Behind a servo motor's rear cover, two cable sockets need a fixed place, so that plugs can be pushed in with one hand. All positions are from the motor's axis.
- Sockets: 11.2 × 6.1 mm at 24° and 8.2 × 6.1 mm at 62°, both centred at 31.4 mm radius with the long side tangential. They snap into a panel 1.5 mm thick.
- Support: a cast rib with one M3 thread at 33.3 mm radius, 44°. The rib's end is about 7 mm wide.
- Room: between an encoder of 25 mm radius and a housing bore of 37.3 mm radius.
- Each plug pushes with up to 30 N along the axis. The part must not swing round on its screw.
- Dry, closed space; 5,000 a year.

With one screw allowed, something else has to stop rotation. I let the outer edge follow the housing's bore at 37.1 mm radius. With about 0.2 mm between them, the curved edge meets the bore after a swing of one to two degrees.

The rest is a flat sector from 26 mm radius outward, spanning 9° to 74°, with two rectangular openings 0.1 mm larger than the sockets. It clears the encoder by 1 mm.

The sockets call for 1.5 mm sheet. The weakest place is beside the larger opening, where about 4.9 mm of width remains. Half of the 30 N acts at the socket's far end, 11.3 mm away: 170 N mm / 1.84 mm³ = 92 MPa, which DX51D stands.

A flat part with every hole in one plane is pierced and blanked in a progressive die. Galvanised strip needs no further coating in a dry space.

CAD program (CadQuery, mm):

```python
"""Socket holder."""

from math import cos, radians, sin
import cadquery as cq

M3_CLEAR = 3.4
PHASE_PLUG = (9.4, 3.8, 3)
BRAKE_PLUG = (6.4, 3.8, 3)
PLUG_PLAY = 0.1
PLUG_KEY = 0.5
SOCKET_WALL = 0.9
HOLDER_T = 1.5
HOLDER_IN = 26
HOLDER_OUT = 37.1
HOLDER_FROM = 9
HOLDER_TO = 74
HOLDER_R, PHASE_SOCKET_ANGLE, BRAKE_SOCKET_ANGLE = 31.4, 24, 62
RIB_R = 33.3
RIB_ANGLE = 44


def polar(r, angle):
    return r * cos(radians(angle)), r * sin(radians(angle))


def facing_out(r, angle, z=0):
    """The place of a plug or socket: its width lies round the axis and its key outward."""
    return cq.Location((*polar(r, angle), z), (0, 0, angle - 90))


def socket_size(plug, play=0):
    return plug[0] + 2 * SOCKET_WALL + play, plug[1] + 2 * (SOCKET_WALL + PLUG_KEY / 2) + play


LINE_SOCKETS = [(PHASE_PLUG, PHASE_SOCKET_ANGLE), (BRAKE_PLUG, BRAKE_SOCKET_ANGLE)]


def make_socket_holder():
    """Its outer edge follows the housing's bore, which keeps it from turning on its screw."""
    middle = (HOLDER_FROM + HOLDER_TO) / 2
    holder = (
        cq.Workplane("XY")
        .moveTo(*polar(HOLDER_IN, HOLDER_FROM))
        .lineTo(*polar(HOLDER_OUT, HOLDER_FROM))
        .threePointArc(polar(HOLDER_OUT, middle), polar(HOLDER_OUT, HOLDER_TO))
        .lineTo(*polar(HOLDER_IN, HOLDER_TO))
        .threePointArc(polar(HOLDER_IN, middle), polar(HOLDER_IN, HOLDER_FROM))
        .close()
        .extrude(HOLDER_T)
        .edges("|Z")
        .fillet(1.5)
    )
    for plug, angle in LINE_SOCKETS:
        socket = (
            cq.Workplane("XY")
            .rect(*socket_size(plug, PLUG_PLAY))
            .extrude(HOLDER_T)
            .val()
            .moved(facing_out(HOLDER_R, angle))
        )
        holder = holder.cut(cq.Workplane(obj=socket))
    screw_hole = cq.Workplane("XY").moveTo(*polar(RIB_R, RIB_ANGLE)).circle(M3_CLEAR / 2).extrude(HOLDER_T)
    return holder.cut(screw_hole)


result = make_socket_holder()
```
